- A robot's column must turn ±187° before it is stopped. This loose part passes the stop on from column to base.
- Datum: the base's milled top face, up positive; angles from the midpoint between the base's two buffers.
- It turns on a reducer flange 395 in diameter and 30 high, which stands on that face.
- Under that face the base is round, 415 across at the top and 418 at −43.
- Above: a flat land under the column at 44.5, between diameters 393 and 421.
- Column's dog: radius 216 to 250, 18° wide, lower edge at 10. With the column at zero it stands opposite the midpoint.
- Buffers: 38 across, centred at radius 231 and height −23. Their noses are at ±28°.
- Force: 35 kN from the drive, 58 kN in a crash.
- Grease inside, dust outside; 2,000 a year.

The dog comes to rest 7° past the midpoint, and its half width adds 9°. To reach the nose at 28° the part must fill the last 12°. So it is a ring with one tooth 12° wide.

Ductile iron, cast and turned, takes the blow without cracking. Dog and buffer push at different heights, so the tooth is sheared between them: 58 kN on 34 × 48 mm is 36 MPa. The buffer pushes 23 mm below the ring's underside, and so bends the tooth too: 58 kN × 23 mm on a section modulus of 34 × 48² / 6 = 13,100 mm³ is 102 MPa. Ductile iron yields at 250 MPa or more. The tooth covers the radii 214 to 248 and reaches from −43 to 31. That spans the buffer's whole height, and all but 2 to 3 mm of its width at each side, and overlaps the dog by 21 mm.

The ring is 44 high, with 0.5 mm of play under the column's land, which keeps it from tipping. Its bore of 395.5 runs greased on the flange. The outside of 424 leaves a wall of about 14. The mould parts at the ring's underside, with draft above and below; underside, top and bore are machined.

CAD program (CadQuery, mm):

```python
"""Trailing ring. Here the base's milled top face is at z = 490, and the midpoint between the buffers at 180°."""

from math import cos, degrees, radians, sin, tan
import cadquery as cq

LEAD = 1  # lead-in of spigots and their bores


def polar(r, angle):
    return r * cos(radians(angle)), r * sin(radians(angle))


FLANGE_D = 395
A1_SEAT_Z = 490
TRAIL_RING = (424, FLANGE_D + 0.5, A1_SEAT_Z, A1_SEAT_Z + 44)
A1_STOP_RS = (214, 248)
TOOTH_HALF = 6
TOOTH_ZS = (447, 521)


def sector(z, r0, r1, a0, a1, corner, more=0):
    """The outline of a piece of a ring with rounded corners, grown all round by more."""
    inner, outer = ([polar(r, a) for a in (a0 - degrees(more / r), (a0 + a1) / 2, a1 + degrees(more / r))] for r in (r0 - more, r1 + more))
    wire = (
        cq.Workplane("XY", origin=(0, 0, z))
        .moveTo(*inner[0])
        .lineTo(*outer[0])
        .threePointArc(outer[1], outer[2])
        .lineTo(*inner[2])
        .threePointArc(inner[1], inner[0])
        .close()
        .val()
    )
    face = cq.Face.makeFromWires(wire)
    return face.fillet2D(corner + more, face.Vertices()).outerWire()


DRAFT = tan(radians(1.5))
TRAIL_STOCK = 3

outside, bore, z0, z1 = TRAIL_RING
parting = z0 - TRAIL_STOCK


def tooth(r0, end):
    """A tooth drafted from the parting plane to z = end."""
    return cq.Workplane(obj=cq.Solid.makeLoft([
        sector(z, r0, A1_STOP_RS[1], 180 - TOOTH_HALF, 180 + TOOTH_HALF, 4, -abs(z - parting) * DRAFT)
        for z in (parting, end)
    ]))


# it runs greased on the A1 reducer's flange, between the base and the column
ring = (
    cq.Workplane("XZ")
    .polyline([
        (bore / 2 + LEAD, z0),
        (outside / 2, z0),
        (outside / 2 - (z1 - z0) * DRAFT, z1),
        (bore / 2 + 3, z1),
        (bore / 2, z1 - 3),
        (bore / 2, z0 + LEAD),
    ])
    .close()
    .revolve(360, (0, 0, 0), (0, 1, 0))
)
ring = ring.union(tooth(bore / 2 + 4, TOOTH_ZS[1])).union(tooth(A1_STOP_RS[0], TOOTH_ZS[0]))

seat = cq.Workplane("XY", origin=(0, 0, parting)).circle(A1_STOP_RS[0] - LEAD / 2).extrude(TRAIL_STOCK)
result = ring.cut(seat)
```
